- While a sputter target cleans itself, this part keeps the metal off a specimen stage, 50 mm across. Then it swings aside by 66°.
- Datum: the pivot's axis and the top of its hub. The chamber's axis is 42 mm away.
- Hub: 20 mm across, with two M3 threads on a 12 mm circle. With the shutter shut, both should lie on the line from the pivot to the chamber's axis. The hub's angle is not exact and may be off either way, so the part must be aimed at assembly.
- Below: the stage, tilted and fully raised, comes within 2.9 mm of the hub's top.
- Above: an earthed shield 5.5 mm over the hub's top. Screw heads, 3 mm high, must pass under it.
- Metal: it comes through the shield's mouth from a target 9 mm over the hub's top, mostly from a ring 32 mm across about the chamber's axis. The stage, level and fully raised, lies 14 mm under the hub's top. It turns while it is coated.
- Around: glass of 153 mm bore, centred on the chamber's axis.
- Argon plasma and high vacuum. The metal film is scoured off now and then.
- Quantity: 150 a year.

A disc of 51 mm covers the stage with 0.5 mm all round. A larger one would swing nearer the glass. Opened by 66°, the disc's middle has moved 2 × 42 × sin 33° = 46 mm, and its far edge is 71 mm from the chamber's axis, 5 mm short of the glass. Its near edge is 45.7 − 25.5 = 20.2 mm from that axis, so it still hangs over the stage's rim by 4.8 mm. Metal from the middle of the target's ring passes it: on its way to the rim of the raised stage it is at most 16 + (25 − 16) × 9 / 23 = 19.5 mm from the axis where it meets the blade's level. Some metal from farther out is caught, so the rim gets less, spread round by the stage's turning.

The blade is flat stainless sheet, cut by laser and left bare, so it can be scoured. At 0.8 mm it passes under the shield with its screw heads: 5.5 − 0.8 − 3 = 1.7 mm remain. It is still stiff enough. The disc weighs 0.13 N, and on an arm 20 mm wide it sags by about 0.01 mm.

Two curved slots of 30° take the screws. The fitter turns the blade on its hub until the disc lies over the stage, and tightens it there. The slots run from −15° to 15° of the arm's line, and the threads stand on that line, in the middle of the slots. So the blade turns 15° either way, and 2° more by the screws' play. Slots from −30° to 0° would have the threads at their ends: the blade would turn 30° one way but only those 2° the other, and if the hub were off that other way, the fitter would have to turn the blade over. As it is, the blade is the same on both sides of the arm's line, and either face may lie on the hub. Where arm and disc meet, the corners are rounded to 6 mm.

The model, in OpenSCAD:

```openscad
// Shutter blade.

$fn = 180;

CLEAR_3 = 3.4;
SHUTTER_X = 42;
BLADE_D = 51;
BLADE_ARM = 20;
BLADE_T = 0.8;
// the blade is aimed in two curved slots of so many degrees, half to either side of the arm's line
BLADE_CIRCLE = 12;
BLADE_SLOT = 30;
BLADE_FILLET = 6;

function polar(r, a) = r * [cos(a), sin(a)];

// Slot with round ends along an arc about the origin
module slot_arc(r, start, size, width, steps = 48) {
    end = start + size;
    polygon(concat(
        [for (i = [1 : steps - 1]) polar(r + width / 2, start + size * i / steps)],
        [for (i = [0 : steps]) polar(r, end) + polar(width / 2, end + 180 * i / steps)],
        [for (i = [1 : steps - 1]) polar(r - width / 2, end - size * i / steps)],
        [for (i = [0 : steps]) polar(r, start) + polar(width / 2, start + 180 + 180 * i / steps)]
    ));
}

module plan() {
    difference() {
        // round the inner corners between arm and disc
        offset(r = -BLADE_FILLET) offset(delta = BLADE_FILLET)
            union() {
                hull()
                    for (x = [0, SHUTTER_X])
                        translate([x, 0]) circle(d = BLADE_ARM);
                translate([SHUTTER_X, 0]) circle(d = BLADE_D);
            }
        for (a = [0, 180])
            rotate(a) slot_arc(BLADE_CIRCLE / 2, -BLADE_SLOT / 2, BLADE_SLOT, CLEAR_3);
    }
}

linear_extrude(height = BLADE_T) plan();
```
